This part stands a robot arm on its table. Datum: centre of the underside, z up.

- Below: four M8 bolts at 45°, 135°, 225° and 315°, and 8 mm pins standing 8 mm proud at 0° and 180°, all on a 170 mm circle.
- Above: a steel spigot, 140.94 mm across, ends at z = 89.7. Sixteen radial M4 threads lie 6.25 above its end, the first at 11.25°, with a 3 mm key pin at 0° reaching radius 73.5. A rubber band needs a 148 mm cylinder there, and a foam ring bears at z = 102.2. A 152 mm housing turns above; its side port, 150 mm across, reaches out over the foot from z = 105.7 up.
- Side: an M16 × 1.5 elbow gland at 90°, z = 32, with spanner room.
- Underneath: a cover, 154 × 2, with four M3 screws on a 145 mm circle from 20°. Nothing may stand below z = 0. The cover carries the earth stud, and the base takes its earth from the cover.
- Inside: a wiring loop 120 mm wide.

A collision brings 838 N m. Coolant mist. 5,000 a year.

Nearly everything here is round about one axis, so I turn it from thick 6061 tube, which already has most of the bore, then mill, drill and anodise it. Anodising insulates, so the cover's seat at z = 4 is masked and stays bare: the base takes its earth there.

The foot is 190 mm across and 17 thick. A cone narrows it to 150 mm at z = 74. The 138.6 mm bore leaves a 5.7 mm wall at the top and a ledge for the spigot's end. A collision that tips the base toward one bolt pulls at most 838 / 0.17 = 4.9 kN on the opposite one, which is easy for M8.

The bolts lie under the cone, so each gets a 19 mm round pocket, open outward and upward. A key then reaches it straight past the housing, once the arm is turned so that the side port isn't over that bolt. One pin has a round hole and the other a radial slot, so the pins' spacing can't bind.

The gland's thread stands square to the cone on a 24 mm spot face, which keeps its hexagon free. The cover's recess is 4 deep and so hides the screw heads too.

The model, in CadQuery:

```python
"""Base."""

from math import cos, radians, sin, tan

import cadquery as cq

SHOULDER_HEIGHT = 180.7
LEAD = 0.5  # lead-in chamfer
PITCH = {2: 0.4, 3: 0.5, 4: 0.7, 5: 0.8, 6: 1, 8: 1.25}
CLEAR = {2: 2.2, 3: 3.4, 4: 4.5, 5: 5.5, 6: 6.6, 8: 8.5, 10: 11}
SUNK_HEAD, SUNK_UNDER = 2.24, 0.1  # ISO 10642: head over thread; how far it lies under the collar's crest
PORT_LEDGE = 1.2
PORT_STEP = 1
COLLAR_STEP = 2
SEAM = 1.5
KEY_D = 3
KEY_NOTCH = 3.1

RADIUS = 76  # of the barrel
END = 77  # crossing of the axes to the barrel's output end
BAND = 14
COLLAR = 3.5  # wall of the coupling's collar
SCREWS, SCREW_D = 16, 4  # radial screws: count, thread

PORT_R = RADIUS - PORT_STEP
COLLAR_R = RADIUS - COLLAR_STEP
SOCKET_R = COLLAR_R - COLLAR
COLLAR_LENGTH = BAND - SEAM
SCREW_LINE = COLLAR_LENGTH / 2

FOOT_D, FOOT, FLARE_TOP, FOOT_CIRCLE, BOLT_POCKET, POCKET_FLARE = 190, 17, 74, 170, 19, 18
BASE_HEIGHT = SHOULDER_HEIGHT - END - BAND
DOWEL_HOLE = 8.05
DOWEL_DEPTH = 9
DOWEL_SLOT = 10
COVER_D = 154
COVER_RECESS = 4
COVER_CIRCLE = 145
GLAND_THREAD = 16
GLAND_HEIGHT = 32
GLAND_SUNK = 1
GLAND_SPOT = 24
GLAND_HOLE = 25


def spaced(count, first=0):
    return [first + 360 * k / count for k in range(count)]


def cut_around(body, tool, angles):
    for angle in angles:
        body = body.cut(tool.rotate((0, 0, 0), (0, 0, 1), angle))
    return body


def base_profile():
    bore = SOCKET_R - PORT_LEDGE
    top = BASE_HEIGHT + COLLAR_LENGTH
    return [(COVER_D / 2 + 0.3, 0), (FOOT_D / 2 - LEAD, 0), (FOOT_D / 2, LEAD), (FOOT_D / 2, FOOT), (PORT_R, FLARE_TOP), (PORT_R, BASE_HEIGHT), (COLLAR_R, BASE_HEIGHT),
            (COLLAR_R, top), (SOCKET_R + LEAD, top), (SOCKET_R, top - LEAD), (SOCKET_R, BASE_HEIGHT), (bore, BASE_HEIGHT), (bore, COVER_RECESS), (COVER_D / 2 + 0.3, COVER_RECESS)]


def bolt_pocket():
    """Round behind the bolt, opening outward."""
    flare, r = radians(POCKET_FLARE), BOLT_POCKET / 2
    apex, reach = FOOT_CIRCLE / 2 - r / sin(flare), FOOT_D / 2 + 5
    half = (reach - apex) * tan(flare)
    x, y = FOOT_CIRCLE / 2 - r * sin(flare), r * cos(flare)
    return (
        cq.Workplane("XY", origin=(0, 0, FOOT))
        .moveTo(reach, half)
        .lineTo(x, y)
        .threePointArc((FOOT_CIRCLE / 2 - r, 0), (x, -y))
        .lineTo(reach, -half)
        .close()
        .extrude(BASE_HEIGHT)
    )


def coupling_screw():
    """A countersunk hole through the collar, along x."""
    z = BASE_HEIGHT + SCREW_LINE
    crest = COLLAR_R + SUNK_UNDER
    head = SUNK_HEAD * SCREW_D / 2 + 2 * SUNK_UNDER
    hole = CLEAR[SCREW_D] / 2
    inner = crest - COLLAR - 0.5
    return (
        cq.Workplane("XZ")
        .polyline([(inner, z), (crest, z), (crest, z + head), (crest - head + hole, z + hole), (inner, z + hole)])
        .close()
        .revolve(360, (0, z), (1, z))
    )


base = cq.Workplane("XZ").polyline(base_profile()).close().revolve(360, (0, 0), (0, 1))

# foot: bolts and dowels
base = cut_around(base, bolt_pocket(), spaced(4, 45))
base = base.cut(cq.Workplane("XY").polarArray(FOOT_CIRCLE / 2, 45, 360, 4).circle(CLEAR[8] / 2).extrude(FOOT))
base = base.cut(cq.Workplane("XY").center(FOOT_CIRCLE / 2, 0).circle(DOWEL_HOLE / 2).extrude(DOWEL_DEPTH))
base = base.cut(cq.Workplane("XY").center(-FOOT_CIRCLE / 2, 0).slot2D(DOWEL_SLOT, DOWEL_HOLE).extrude(DOWEL_DEPTH))

# blind threads for the cover; the tap drill goes three pitches further
for d, depth in ((3, 7.5), (3 - PITCH[3], 7.5 + 3 * PITCH[3])):
    base = base.cut(
        cq.Workplane("XY", origin=(0, 0, COVER_RECESS))
        .polarArray(COVER_CIRCLE / 2, 20, 360, 4)
        .circle(d / 2)
        .extrude(depth)
    )

# gland, square to the cone, so that its hexagon stands free for a spanner
FLARE_SLOPE = (FOOT_D / 2 - PORT_R) / (FLARE_TOP - FOOT)
gland = cq.Workplane(
    cq.Plane(
        origin=(0, FOOT_D / 2 - FLARE_SLOPE * (GLAND_HEIGHT - FOOT), GLAND_HEIGHT),
        xDir=(1, 0, 0),
        normal=(0, 1, FLARE_SLOPE),
    )
).workplane(offset=-GLAND_SUNK)
base = base.cut(gland.circle(GLAND_SPOT / 2).extrude(FOOT))
base = base.cut(gland.circle(GLAND_THREAD / 2).extrude(-GLAND_HOLE))

# the countersunk holes and key notch of the collar
base = cut_around(base, coupling_screw(), spaced(SCREWS, 180 / SCREWS))
base = base.cut(
    cq.Workplane("XY", origin=(SOCKET_R, 0, BASE_HEIGHT + SCREW_LINE - KEY_D / 2 - LEAD))
    .rect(2 * COLLAR + 1, KEY_NOTCH)
    .extrude(COLLAR_LENGTH)
)

result = base
```
